A flying toy has its power switch inside the belly, out of a finger's reach. Design the piece that a fingertip pushes.

Let z = 0 be the inner face of the belly's floor. The floor is 0.85 mm thick and has an opening of 6 x 4 mm, long side along the slide. The switch hangs above it: its body's underside is at z = 6.35, and its lever, 1.5 mm square, points down to z = 1.35. The lever moves 1 mm each way from the middle, and the switch's own detent holds it. Inside, ribs leave 5.3 mm each way along the slide, and the floor is flat for 2.15 mm to each side. The ground is at z = -7.35 when the toy stands.

The piece is dropped in from above before the switch arrives, and it must not fall out afterwards. 200,000 a year.

The knob is one small PP moulding that needs no fixing of its own. Its shank is 3.6 mm square, passes the opening and stands 2.5 mm out of the belly. That is enough for a fingertip, and still 4 mm above the ground.

A flange of 7.8 x 4.2 x 1 mm lies on the floor and is larger than the 6 x 4 mm opening, so the knob can't drop through. At the sides it overlaps by only 0.1 mm, and at each end of the travel its trailing edge falls 0.1 mm short of the opening's end. The lever therefore also has to keep the knob upright. It reaches 2.8 mm into the socket and guides it over 2.4 mm, below the flared mouth.

The socket is 1.6 mm square for the 1.5 mm lever, and its mouth is flared to 2.2 mm, which catches a lever up to 0.35 mm off. The loose knob can lie up to 2.2 mm from the lever, so it is first slid to the lever's end of the opening. There it is at most 0.2 mm off, and the lever finds its way in when the switch is lowered. Its floor stays 0.2 mm below the lever's tip, so the lever doesn't bottom while the flange lies on the floor. A finger that presses upward lifts the knob by this 0.2 mm, and the lever then takes the push.

The model, in build123d:

```python
"""Switch knob. Lies on the belly's floor by its flange; the switch's lever stands in its socket. Drawn with the flange's underside on z = 0."""

import math
from build123d import *

DRAFT = math.tan(math.radians(1))
PLAY = 0.2
DECK = 18  # top of the toy's frame; this, BELLY, FLIGHT_BOARD_Z and KNOB_TOP are heights above the ground
SKIN = 0.85
BELLY = 6.5
FLIGHT_BOARD_T = 0.8
FLIGHT_BOARD_Z = DECK - FLIGHT_BOARD_T
SWITCH_BODY = (8.5, 3.7, 3.5)
SWITCH_LEVER_L = 5
KNOB, KNOB_PROUD, KNOB_TOP, KNOB_FLANGE = 3.6, 2.5, 11.5, (7.8, 4.2, 1)  # the shank's width, how far it stands out of the belly, its top, and the flange
LEVER = 1.5


def outline(corners, inset=0, z=0):
    """A closed wire through corners (x, y) or (x, y, radius), moved in by inset: one number, or one for each side."""
    points, count = [Vector(c[0], c[1], z) for c in corners], len(corners)
    insets = inset if isinstance(inset, (list, tuple)) else [inset] * count
    ways = [(points[(k + 1) % count] - points[k]).normalized() for k in range(count)]
    hand = math.copysign(1, sum(points[k - 1].cross(points[k]).Z for k in range(count)))
    stops = []
    for k, corner in enumerate(corners):
        before, after = ways[k - 1], ways[k]
        sine = before.cross(after).Z
        point = points[k] + (after * insets[k - 1] - before * insets[k]) * (hand / sine)
        if len(corner) == 2:
            stops.append([point])
            continue
        radius = max(corner[2] - math.copysign(1, sine) * hand * insets[k], 0.1)
        half = math.acos(before.dot(after)) / 2
        reach, bulge = radius * math.tan(half), radius / math.cos(half) - radius
        stops.append([point - before * reach, point + (after - before).normalized() * bulge, point + after * reach])
    edges = []
    for k, stop in enumerate(stops):
        edges += [Edge.make_three_point_arc(*stop)] if len(stop) == 3 else []
        edges.append(Edge.make_line(stop[-1], stops[(k + 1) % count][0]))
    return Wire(edges)


def slab(corners, *levels):
    """A solid through one outline at several levels (z, inset): draft and chamfers."""
    return Solid.make_loft([outline(corners, inset, z) for z, inset in levels], ruled=True)


def drafted(corners, z0, z1, inset=0, draft=DRAFT):
    """The outline stands at z0 and narrows toward z1; a negative draft widens it."""
    return slab(corners, (z0, inset), (z1, inset + abs(z1 - z0) * draft))


def oblong(x0, x1, y0, y1, radius=None):
    return [(x, y, radius) if radius else (x, y) for x, y in ((x0, y0), (x1, y0), (x1, y1), (x0, y1))]


(length, width, thick), half, socket = KNOB_FLANGE, KNOB / 2, (LEVER + 0.1) / 2
tip, top = -SKIN - KNOB_PROUD, KNOB_TOP - BELLY - SKIN
floor = FLIGHT_BOARD_Z - SWITCH_BODY[2] - SWITCH_LEVER_L - PLAY - BELLY - SKIN
with BuildPart() as part:
    add(drafted(oblong(-length / 2, length / 2, -width / 2, width / 2, 0.6), 0, thick))
    add(drafted(oblong(-half, half, -half, half, 0.6), 0, top))
    add(slab(oblong(-half, half, -half, half, 0.6), (0, 0), (tip + 0.4, 0.05), (tip, 0.4)))
    add(slab(oblong(-socket, socket, -socket, socket), (floor, 0), (top - 0.4, -0.03), (top, -0.3)), mode=Mode.SUBTRACT)

result = part.part
```
